Two stop holders set the swing of a rotary air drive. Design the ring on the back of the drive's drum that they clamp to, at any angle the user chooses.

- Drum: 105 mm across, with a 79.96 mm spigot standing 2 mm toward the ring and a 44 mm boss in the middle.
- Four M5 screws pass through the ring on a 46 mm radius at 35°, 120°, 240° and 325° from the top. Their heads must lie below the surface where the holders pass.
- Each holder has a curved channel 1.3 mm deep, between radii 33.975 and 36.025 mm, and hard steel teeth out to radius 44 mm. Inside the channel a rib stands 3.5 mm past the holder's face into the ring's bore, out to radius 33.975 mm.
- Each is pulled down by a nut 6.5 mm thick inside the ring, reaching out to radius 39.7 mm. It must travel all round.
- Clamp force is about 3.5 kN, and stop blows reach about 30 Nm.
- One per drive, 600 a year. The user needs a mark for the top.

The holders need a circular track, so the ring is turned. I choose 6061-T6 because their steel teeth can bite into it; it is anodised.

It is 13 mm long. At the rear a lip 4 mm thick reaches in to a 68 mm bore, and the nuts pull against its inside. In front of the lip the bore opens to 80 mm, which fits the drum's spigot. Lip and spigot leave 7 mm between them, enough for the 6.5 mm nut to travel.

A rail on the lip, 1.2 mm high and from 68 to 72 mm across, fills the holders' channel with 0.025 mm of play a side. It guides them on both flanks, so they stay square when slackened.

The screw heads sink into 5.5 mm deep counterbores, and the uneven screw angles let the ring fit only one way. A small notch in the rim marks the top.

CAD program (CadQuery, mm):

```python
"""Stop ring. z = 0 is the rear face that the holders clamp on, z rises toward the drum, and y points to the top."""

from math import cos, radians, sin
import cadquery as cq

DRUM_D = 105
RING_L = 13
SCREW_R = 46  # the circle of the drum's screws
DRUM_SCREW_CLOCKS = (35, 120, 240, 325)  # uneven, so that the stop ring fits one way and a driver passes both stops
RING_PILOT_D = 80
LIP_D, LIP_T = 68, 4  # the lip that the stops clamp on
RAIL_D = 72
RAIL_H = 1.2
INDEX_DEPTH = 0.5
CLEARANCE = {5: (5.5, 9.5, 5.5), 6: (6.6, 11, 6.5)}  # hole, counterbore, its depth


def clock(radius, angle):
    return (radius * sin(radians(angle)), radius * cos(radians(angle)))


def half_section(outside, inside):
    """The half section between two profiles, both with z rising."""
    points = [(d / 2, z) for d, z in [*outside, *inside[::-1]]]
    return cq.Workplane("XZ").polyline(points).close()


def drill(places, d, depth):
    return cq.Workplane("XY").pushPoints(places).circle(d / 2).extrude(depth)


def counterbore(places, size, depth):
    hole, head, sink = CLEARANCE[size]
    return drill(places, hole, depth).union(drill(places, head, sink))


DRUM_SCREWS = [clock(SCREW_R, a) for a in DRUM_SCREW_CLOCKS]
RING_OUT = [(RAIL_D - 0.4, -RAIL_H), (RAIL_D, 0.2 - RAIL_H), (RAIL_D, 0), (DRUM_D - 1, 0), (DRUM_D, 0.5), (DRUM_D, RING_L - 0.6), (DRUM_D - 1.2, RING_L)]
RING_IN = [(LIP_D + 0.6, -RAIL_H), (LIP_D, 0.3 - RAIL_H), (LIP_D, LIP_T), (RING_PILOT_D, LIP_T), (RING_PILOT_D, RING_L - 0.4), (RING_PILOT_D + 0.8, RING_L)]

# index mark at the top
index_mark = (
    cq.Workplane("XY")
    .polyline([(0, DRUM_D / 2 - INDEX_DEPTH), (1, DRUM_D / 2 - INDEX_DEPTH + 1), (-1, DRUM_D / 2 - INDEX_DEPTH + 1)])
    .close()
    .extrude(RING_L)
)

ring = (
    half_section(RING_OUT, RING_IN)
    .revolve(360, (0, 0, 0), (0, 1, 0))
    .cut(counterbore(DRUM_SCREWS, 5, RING_L))
    .cut(index_mark)
)

result = ring
```
